We need the housing of a UV-C lamp module, 160 a year. Datum: middle of its back; y runs along the wing, all in mm.

Two bars behind it, at y = ±155, have M6 threads at x = ±162. Their M4 threads clamp holders, reflectors and ballast through the back: x = ±47, ±77, ±107, ±137 at y = 155; ±92 at y = -155; 0 at both. The contents stand 70 high. In front, a foam frame, 339 × 389 inside, seals the glass; the ends get separate strips for it. A cover screws on at x = ±187, y = 0 and ±205.

Conduits enter both ends at x = ±160, 40 up, in 25.2 holes. Two 50 mm fans blow in at the lower end, x = ±92, 34 up. Touch switches sit on both sides, 48 up, each with M4 threads at y = ±25 and its lead at y = 0, 40 up.

The ballast runs on 230 V, so the back needs a flush M4 earth stud at x = 0, y = -180. Three M4 cable tie bases stand on the back at x = 0 and ±92, y = 212. The lead of the wing's actuator comes through it at x = 178 or -178, y = 195.

Room: 434 × 460 × 80. Complete module 7 kg. It may hang face down, upper end lowest, in rain.

The tray has to be light, tight and full of accurate holes. I laser-cut it from 1.5 mm 5052 aluminium, fold it, weld the corners and powder coat it.

It measures 395 × 445 mm and is 72 mm deep. The contents are 70 mm high, so 2 mm is left below the front plane. Both long sides have 28 mm lips turned in. The gap between them is 339 mm, which matches the foam's inner edge, and six 7.1 mm holes in them take standoffs for the cover. The ends have no lips, which leaves them free for the separate strips.

The thin back has no tapped holes. Its 6.6 mm holes and twelve of its 4.5 mm holes let the screws reach the bars behind, which take the 7 kg. The other three 4.5 mm holes, at y = 212, lie beyond the bars and hold the cable tie bases. Inside, round the earth stud's 4 mm hole, I mask off the powder coat, so that the earth lug meets bare metal.

Each fan has a 46 mm hole. The air leaves by a 48 mm vent hole in each side, towards the upper end. Two 8 mm drain holes sit in the upper end's front corners, which lie lowest when the module hangs face down.

The part in build123d (millimetres):

```python
"""Lamp tray."""

import math
from build123d import *

UP = (0, 0, 1)
RIGHT = (1, 0, 0)
BACK, FRONT = (0, 1, 0), (0, -1, 0)
BOTH = (-1, 1)
HIGH = (Align.CENTER, Align.CENTER, Align.MAX)
CLEAR = {3: 3.4, 4: 4.5, 5: 5.5, 6: 6.6, 8: 9, 10: 11, 12: 13.5, 16: 17.5}
STANDOFFS = {3: (4.2, 10), 4: (7.1, 10)}  # self-clinching: diameter, length
GLAND_HOLE = {16: 16.2, 25: 25.2}
LEAD_HOLE = 12
BAR_DZ = 155
LAMP_W, LAMP_H, LAMP_D, LAMP_T, LAMP_LIP = 395, 445, 82, 1.5, 28
WINDOW_X = 92
SIDE_SCREWS, END_SCREW_Y = tuple((x, y) for x in (-187, 187) for y in (-205, 0, 205)), 212
TRAY_SCREW = 162
CONDUIT_X = 160
CONDUIT_Z = 40
TUBES = 4
TUBE_PITCH = 30
TRAY_TOP = LAMP_D - STANDOFFS[4][1]
LAMP_FAN = 50
LAMP_FAN_SPAN = 40
LAMP_FAN_Z = 34
LAMP_VENT, LAMP_VENT_AT = 48, (110, 38)  # in each side wall
LAMP_DRAIN, LAMP_DRAIN_AT = 8, (182, 63)  # in the two corners that lie lowest when a module hangs face down, upper end lowest
EARTH_Y = -180
FEELER_Z, FEELER_SCREW, LEAD_AT = 48, 25, (178, 195)


def at(x=0, y=0, z=0, up=UP, along=None):
    """A place whose own z points up and whose own x points along."""
    return Plane((x, y, z), x_dir=along or (BACK if abs(up[0]) > 0.9 else RIGHT), z_dir=up).location


def holes(d, depth, *places):
    """Holes that go in from each place, against its z."""
    with Locations(*places):
        Cylinder(d / 2, depth, align=HIGH, mode=Mode.SUBTRACT)


def block(x, y, z, r=0, mode=Mode.ADD):
    """A block between pairs of x, y and z, with upright edges of radius r."""
    with BuildSketch(Plane.XY.offset(z[0])) as plan:
        with Locations((sum(x) / 2, sum(y) / 2)):
            RectangleRounded(x[1] - x[0], y[1] - y[0], r) if r else Rectangle(x[1] - x[0], y[1] - y[0])
    extrude(plan.sketch, z[1] - z[0], dir=UP, mode=mode)


def span(size):
    return -size / 2, size / 2


def bend(sheet, edge, way, width, angle, t, r=None):
    """A bend from the sheet whose underside is the plane sheet. edge is the middle of the bend's start, way its outward direction in degrees.
    Returns the plane of the wall that follows: x along the bend, y away from it."""
    r = r or t
    centre = t + r if angle > 0 else -r
    start = sheet.location * Pos(*edge) * Rot(0, 0, way - 90)
    with BuildSketch(Plane(start * Pos(0, 0, t / 2) * Rot(90, 0, 0))) as section:
        Rectangle(width, t)
    line = Plane(start * Pos(0, 0, centre))
    revolve(section.sketch, Axis(line.origin, line.x_dir * math.copysign(1, angle)), abs(angle))
    return Plane(start * Pos(0, 0, centre) * Rot(angle, 0, 0) * Pos(0, 0, -centre))


def fold(sheet, edge, way, width, angle, wall, t, r=None):
    """A bend and its wall; wall is the flat length after the bend, or the corners of its outline."""
    plane = bend(sheet, edge, way, width, angle, t, r)
    with BuildSketch(plane) as outline:
        Polygon(*(wall if isinstance(wall, list) else oblong(width, wall)), align=None)
    extrude(outline.sketch, t, dir=plane.z_dir)
    return plane


def pan(w, l, h, t, lip=0):
    """An open box, w by l by h outside, its corners closed to a seam. With lip, the walls at both ends of x are turned in."""
    flat_w, flat_l, reach = w - 4 * t, l - 4 * t, t - 0.2
    block(span(flat_w), span(flat_l), (0, t))
    for way in BOTH:
        high = h - (4 if lip else 2) * t
        side = fold(Plane.XY, (way * flat_w / 2, 0), 90 - 90 * way, flat_l, 90, oblong(flat_l + 2 * reach, high), t)
        if lip:
            fold(side, (0, high), 90, flat_l + 2 * reach, 90, lip - 2 * t, t)
        fold(Plane.XY, (0, way * flat_l / 2), 90 * way, flat_w, 90, oblong(flat_w + 2 * t, h - 2 * t), t)


def oblong(width, length):
    return [(-width / 2, 0), (width / 2, 0), (width / 2, length), (-width / 2, length)]


def square_of(side, centre=(0, 0)):
    return [(centre[0] + x * side / 2, centre[1] + y * side / 2) for x in BOTH for y in BOTH]


TUBE_ROW = [(k - (TUBES - 1) / 2) * TUBE_PITCH for k in range(TUBES)]
TUBES_X = [s * WINDOW_X + x for s in BOTH for x in TUBE_ROW]
HOLDER_SCREWS = [(x, BAR_DZ) for x in TUBES_X]
REFLECTOR_SCREWS = [(s * WINDOW_X, -BAR_DZ) for s in BOTH]
BALLAST_SCREWS = [(0, s * BAR_DZ) for s in BOTH]
LAMP_TRAY_SCREWS = [(s * TRAY_SCREW, k * BAR_DZ) for s in BOTH for k in BOTH]
LAMP_FANS = [at(s * WINDOW_X, -LAMP_H / 2, LAMP_FAN_Z, FRONT) for s in BOTH]
LAMP_FAN_SCREWS = square_of(LAMP_FAN_SPAN)
LAMP_VENTS = [at(s * LAMP_W / 2, *LAMP_VENT_AT, (s, 0, 0)) for s in BOTH]
LAMP_DRAINS = [at(s * LAMP_DRAIN_AT[0], LAMP_H / 2, LAMP_DRAIN_AT[1], BACK) for s in BOTH]
TIE_SCREWS = [(x, END_SCREW_Y) for x in (-WINDOW_X, 0, WINDOW_X)]

with BuildPart() as tray:
    pan(LAMP_W, LAMP_H, TRAY_TOP, LAMP_T, LAMP_LIP)
    holes(CLEAR[6], LAMP_T, *[(x, y, LAMP_T) for x, y in LAMP_TRAY_SCREWS])
    holes(CLEAR[4], LAMP_T, *[(x, y, LAMP_T) for x, y in HOLDER_SCREWS + REFLECTOR_SCREWS + BALLAST_SCREWS + TIE_SCREWS])
    holes(STANDOFFS[4][0], LAMP_T, *[(x, y, TRAY_TOP) for x, y in SIDE_SCREWS])
    holes(4, LAMP_T, (0, EARTH_Y, LAMP_T))  # the earth stud
    holes(GLAND_HOLE[25], LAMP_T, *[at(s * CONDUIT_X, k * LAMP_H / 2, CONDUIT_Z, (0, k, 0)) for s in BOTH for k in BOTH])
    holes(LAMP_FAN - 4, LAMP_T, *LAMP_FANS)
    holes(CLEAR[4], LAMP_T, *[fan * Pos(*spot) for fan in LAMP_FANS for spot in LAMP_FAN_SCREWS])
    holes(LAMP_VENT, LAMP_T, *LAMP_VENTS)
    holes(LAMP_DRAIN, LAMP_T, *LAMP_DRAINS)
    holes(CLEAR[4], LAMP_T, *[at(s * LAMP_W / 2, k * FEELER_SCREW, FEELER_Z, (s, 0, 0)) for s in BOTH for k in BOTH])
    holes(8, LAMP_T, *[at(s * LAMP_W / 2, 0, FEELER_Z - 8, (s, 0, 0)) for s in BOTH])  # the feeler's lead
    holes(LEAD_HOLE, LAMP_T, *[(s * LEAD_AT[0], LEAD_AT[1], LAMP_T) for s in BOTH])  # the actuator's lead

result = tray.part
```
